Each corner of a printer's bed climbs a fixed rack, driven by a worm gearbox that rides on the bed. We need the piece that takes the gearbox's torque to the rack. Distances are from the post's face.

- Rack: module 1.5, 20° pressure angle, from 0 to 15 mm. Its pitch line is 15 mm from the gearbox's axis.
- Gearbox: hollow shaft with a 14 mm H7 bore and a keyway for a 5 mm key, from 42.5 to 105.5 mm. The hollow shaft is 25 mm outside and turns in a fixed housing.
- Between them, from 30 to 45 mm, is a plate with a 36 mm hole. The piece goes in through it from the post's side.
- It must be held endways in the hollow shaft.
- Tooth force: 1.07 kN in steady duty, 1.5 kN at peak. Bed speed is up to 50 mm/s.
- Open to wood dust, greased every 500 hours.
- Yearly need: 160.

Pinion and shaft are one piece of 42CrMo4, so there is no second keyed joint under the teeth. It is turned, keyseated and hobbed. The teeth are nitrided against wear in the dust, and the seat is ground last.

- **Teeth:** 20 of module 1.5 give the 15 mm pitch radius. They are 16 mm wide and start 1 mm off the post, so they cover the rack's outer edge. At 33 mm across they pass the plate's hole.
- **Neck:** 20 mm, below the 26 mm tooth root, so the hob runs out freely. Its shoulder bears on the turning hollow shaft and not on the housing.
- **Seat:** 13.98 mm for the H7 bore, with a seat for a 40 mm key. It ends 0.5 mm inside the hollow shaft, so a washer on the M5 end thread clamps that shaft against the shoulder.
- **Strength:** the seat has an undercut DIN 509-F 0.6 x 0.2 at the shoulder. A sharp corner would notch the shaft where it bends most, and leave the grinding wheel no run-out. The undercut takes the section from 268 to 246 mm³, so the bending at peak is 1500 N / cos 20° x 34.5 mm / 246 mm³ = 224 MPa, where the full seat would have 205 MPa. Both are before the notch is counted, which the undercut's 0.6 mm radius makes milder but doesn't remove.

CAD program (CadQuery, mm):

```python
"""Pinion shaft. z = 0 is the end of the teeth, 1 mm off the post's face; z runs toward the gearbox."""

import math
import cadquery as cq

KEY_W, KEY_L, KEY_SINK = 5, 40, 3  # DIN 6885 for a shaft of 14
SHAFT_D = 14
END_TAP = 13
SHAFT_PLAY = 0.02  # a made shaft in a hub of H7
BLOCK_H = 30
WORM_FACE = 29
WORM_HUB = 63
MODULE, PINION_TEETH, PRESSURE_ANGLE, BACKLASH = 1.5, 20, 20, 0.12
PINION_R, RACK_PITCH = MODULE * PINION_TEETH / 2, math.pi * MODULE
PINION_GAP = 1
PINION_W = 16
PINION_NECK = 20
LIFT_PLATE_T = 15
LIFT_FACE = BLOCK_H + LIFT_PLATE_T
PINION_SHOULDER = LIFT_FACE + WORM_FACE - WORM_HUB / 2 - PINION_GAP
PINION_KEY, PINION_END, PINION_SEAT = PINION_SHOULDER + WORM_HUB / 2, PINION_SHOULDER + WORM_HUB - 0.5, SHAFT_D - SHAFT_PLAY
PINION_PROFILE = [(PINION_NECK, PINION_W), (PINION_NECK, PINION_SHOULDER), (PINION_SEAT, PINION_SHOULDER), (PINION_SEAT, PINION_END - 1), (PINION_SEAT - 2, PINION_END)]
UNDERCUT_R, UNDERCUT_W, UNDERCUT_SINK, UNDERCUT_FACE = 0.6, 2, 0.2, 0.1  # DIN 509-F 0.6 x 0.2: radius, width, depth in the seat and in the shoulder


def gear_outline():
    """Involute teeth, one of them on the x axis."""
    pressure = math.radians(PRESSURE_ANGLE)
    base, root, tip = PINION_R * math.cos(pressure), PINION_R - 1.25 * MODULE, PINION_R + MODULE

    def flank(tooth, side, r):
        roll = math.acos(min(base / r, 1))
        half = (RACK_PITCH / 2 - BACKLASH) / (2 * PINION_R) + math.tan(pressure) - pressure - math.tan(roll) + roll
        a = 2 * math.pi * tooth / PINION_TEETH + side * half
        return r * math.cos(a), r * math.sin(a)

    radii = [base + (tip - base) * (k / 5) ** 2 for k in range(6)]
    outline = cq.Workplane("XY").moveTo(*flank(0, -1, root))
    for k in range(PINION_TEETH):
        outline = (
            outline.lineTo(*flank(k, -1, base))
            .spline([flank(k, -1, r) for r in radii[1:]], includeCurrent=True)
            .threePointArc(flank(k, 0, tip), flank(k, 1, tip))
            .spline([flank(k, 1, r) for r in radii[-2::-1]], includeCurrent=True)
            .lineTo(*flank(k, 1, root))
            .threePointArc(flank(k + 0.5, 0, root), flank(k + 1, -1, root))
        )
    return outline.close()


pinion = gear_outline().extrude(PINION_W)

stem = (
    cq.Workplane("XZ")
    .polyline([(d / 2, z) for d, z in [(0, PINION_W), *PINION_PROFILE, (0, PINION_END)]])
    .close()
    .revolve(360, (0, 0, 0), (0, 1, 0))
)

# The undercut at the shoulder; its slopes, 15 degrees to the seat and 8 to the shoulder, run on into the open
run_out, lean = UNDERCUT_SINK / math.tan(math.radians(15)), math.radians(8)
floor = PINION_SEAT / 2 - UNDERCUT_SINK
nose_x, nose_z = floor + UNDERCUT_R, PINION_SHOULDER - UNDERCUT_FACE + UNDERCUT_R
undercut = (
    cq.Workplane("XZ")
    .moveTo(floor + 2 * UNDERCUT_SINK, PINION_SHOULDER + UNDERCUT_W + run_out)
    .lineTo(floor, PINION_SHOULDER + UNDERCUT_W - run_out)
    .lineTo(floor, nose_z)
    .threePointArc(
        (nose_x - UNDERCUT_R * math.sqrt(0.5), nose_z - UNDERCUT_R * math.sqrt(0.5)),
        (nose_x + UNDERCUT_R * math.sin(lean), nose_z - UNDERCUT_R * math.cos(lean)),
    )
    .line(math.cos(lean), math.sin(lean))
    .close()
    .revolve(360, (0, 0, 0), (0, 1, 0))
)

# The room of a parallel key on the +x side of the shaft
key_seat = (
    cq.Workplane("YZ", origin=(SHAFT_D / 2 - KEY_SINK, 0, PINION_KEY))
    .rect(KEY_W, KEY_L)
    .extrude(KEY_W)
    .edges("|X")
    .fillet(KEY_W / 2 - 0.01)
)

shaft = pinion.union(stem).cut(key_seat).cut(undercut)
result = shaft.faces(">Z").workplane(origin=(0, 0, PINION_END)).hole(5, END_TAP)
```
